Under a small rover's deck hangs a plastic cover, and this part gives its single screw something to hold to. Positions in mm: x forward from the wheel axis, y negative to the right, z up from the floor.
- Deck: underside at z 59.1, with clearance holes for M2.5 screws from above at x −72 and −51, y −49.
- Cover: an M2 screw from below at x −66.2, y −34.6; its post ends at z 16.5.
- The cover is pushed up over this part, which must fit inside it. Its rear wall is at x −74.6 at its floor, z 14.7, and leans back to −75.8 at the top. A step in the rear corner nearest the rover's middle reaches x −70.8 and y −37.2, up to z 23.2. The front is open above z 19.3, from y −31.6 to −58.
- Keep clear of a spinning disc, 17.5 across, about y −48.7, z 30, whose rear face is at x −58.1, and of its shaft, which ends at x −60.4.
- The cover may be knocked with 30 N along x.
- Nuts can't be reached at either end.
- Yearly need: 20,000.

The two fixings lie 42.6 apart in height and face opposite ways, which asks for a Z: a flange under the deck, a leg down and a foot over the cover's post. I stamp it from galvanised steel, 1.52 thick, and fold it twice.

The leg stands edge-on to the knock. If it took all 30 N, the moment at the top would be 30 × 42.6 = 1,280 N mm. The leg is 12.7 wide there, so the section modulus is 41 mm³ and the bending stress 31 MPa. Lower down it narrows to 8.4. Its front edge stays at x −61.5, which is 3.4 behind the disc.

With no room for nuts, the threads are in the bracket itself. The sheet alone is too thin for them, so I draw collars, 1.1 high for M2.5 and 0.8 for M2. Each thread is then longer than its diameter.

CAD program (FreeCAD, mm):

```python
"""Right cover bracket."""

import math
import FreeCAD as App
import Part
from FreeCAD import Vector

SHEET = 1.9
DECK = 61
UNDER = DECK - SHEET
BRACKET_SCREWS = [(-72, 49), (-51, 49)]
COLLAR_H = {2: 0.8, 2.5: 1.1}  # drawn collars, which give the threads in sheet a length of one diameter or more
COVER_SCREW = (-66.2, 34.6)
POST_Z = 16.5
BRACKET_T, BRACKET_Y, BRACKET_LEG, BRACKET_SHOULDER = 1.52, 40.2, (-69.9, -61.5), -74.2
BRACKET_TOP_Y, BRACKET_TOP_Z = BRACKET_Y + 2 * BRACKET_T, UNDER - 2 * BRACKET_T
BRACKET_FOOT_Y, BRACKET_FOOT_Z = BRACKET_Y - BRACKET_T, POST_Z + 2 * BRACKET_T
BRACKET_FLANGE_EDGE = [(BRACKET_SHOULDER, 44, 1), (-75.4, 46, 1), (-75.4, 55, 2), (-47.4, 55, 2), (-47.4, 44.6, 2), (BRACKET_LEG[1], 44.6, 0.8)]
BRACKET_LEG_EDGE = [(BRACKET_SHOULDER, 25, 2), (BRACKET_LEG[0], 22, 1)]
BRACKET_FOOT_EDGE = [(x, 30.8, 2) for x in BRACKET_LEG]


def outline(corners, plane):
    """A face through corners (u, v) or (u, v, radius)."""
    edges, ends, crowns = [], [], []
    for k, corner in enumerate(corners):
        before, here, after = (Vector(*corners[(k + n) % len(corners)][:2], 0) for n in (-1, 0, 1))
        radius = corner[2] if len(corner) > 2 else 0
        back, on = (before - here).normalize(), (after - here).normalize()
        half = back.getAngle(on) / 2
        run = radius / math.tan(half)
        ends.append((here + back * run, here + on * run))
        crowns.append(here + (back + on).normalize() * (radius * (1 / math.sin(half) - 1)) if radius else None)
    for (start, end), crown, (next_start, _) in zip(ends, crowns, ends[1:] + ends[:1]):
        if crown is not None:
            edges.append(Part.Arc(start, crown, end).toShape())
        edges.append(Part.LineSegment(end, next_start).toShape())
    face = Part.Face(Part.Wire(edges))
    face.Placement = plane
    return face


def level(z):
    return App.Placement(Vector(0, 0, z), App.Rotation())


def side_plane(y):
    """Sketches in x and z."""
    return App.Placement(Vector(0, y, 0), App.Rotation(Vector(1, 0, 0), 90))


def pin(at, d, z0, z1):
    """A boss or core pin of diameter d at z0, reaching to z1."""
    return Part.makeCylinder(d / 2, abs(z1 - z0), Vector(*at, z0), Vector(0, 0, z1 - z0))


def bend(start, end, outward, radius, thickness, angle=90):
    """The sheet round a bend's axis: it begins on the outward side and turns right-handed about start to end."""
    a, b, out = Vector(*start), Vector(*end), Vector(*outward)
    inner, outer = out * radius, out * (radius + thickness)
    section = Part.Face(Part.makePolygon([a + inner, b + inner, b + outer, a + outer, a + inner]))
    return section.revolve(a, b - a, angle)


def collar(at, thread, face, way, thickness):
    """A collar drawn up (way 1) or down from a sheet's face, and the tapped hole through both."""
    end = face + way * COLLAR_H[thread]
    return pin(at, thread + thickness, face, end), pin(at, thread, face - way * thickness, end)


def make_left_cover_bracket():
    """A Z of steel: its flange is screwed to the deck, its foot takes the cover's screw."""
    x0, x1, t = *BRACKET_LEG, BRACKET_T
    flange = outline([(BRACKET_SHOULDER, BRACKET_TOP_Y), *BRACKET_FLANGE_EDGE, (x1, BRACKET_TOP_Y)], level(UNDER)).extrude(Vector(0, 0, -t))
    top_bend = bend((BRACKET_SHOULDER, BRACKET_TOP_Y, BRACKET_TOP_Z), (x1, BRACKET_TOP_Y, BRACKET_TOP_Z), (0, 0, 1), radius=t, thickness=t)
    leg = outline([(BRACKET_SHOULDER, BRACKET_TOP_Z), *BRACKET_LEG_EDGE, (x0, BRACKET_FOOT_Z), (x1, BRACKET_FOOT_Z), (x1, BRACKET_TOP_Z)], side_plane(BRACKET_Y)).extrude(Vector(0, t, 0))
    foot_bend = bend((x0, BRACKET_FOOT_Y, BRACKET_FOOT_Z), (x1, BRACKET_FOOT_Y, BRACKET_FOOT_Z), (0, 0, -1), radius=t, thickness=t)
    foot = outline([(x0, BRACKET_FOOT_Y), *BRACKET_FOOT_EDGE, (x1, BRACKET_FOOT_Y)], level(POST_Z)).extrude(Vector(0, 0, t))
    bracket = flange.multiFuse([top_bend, leg, foot_bend, foot]).removeSplitter()
    # Tapped M2.5 and M2
    for ring, thread in [*(collar(at, 2.5, UNDER - t, -1, t) for at in BRACKET_SCREWS), collar(COVER_SCREW, 2, POST_Z + t, 1, t)]:
        bracket = bracket.fuse(ring).cut(thread)
    return bracket.removeSplitter()


result = make_left_cover_bracket().mirror(Vector(0, 0, 0), Vector(0, 1, 0))
Part.show(result)
```
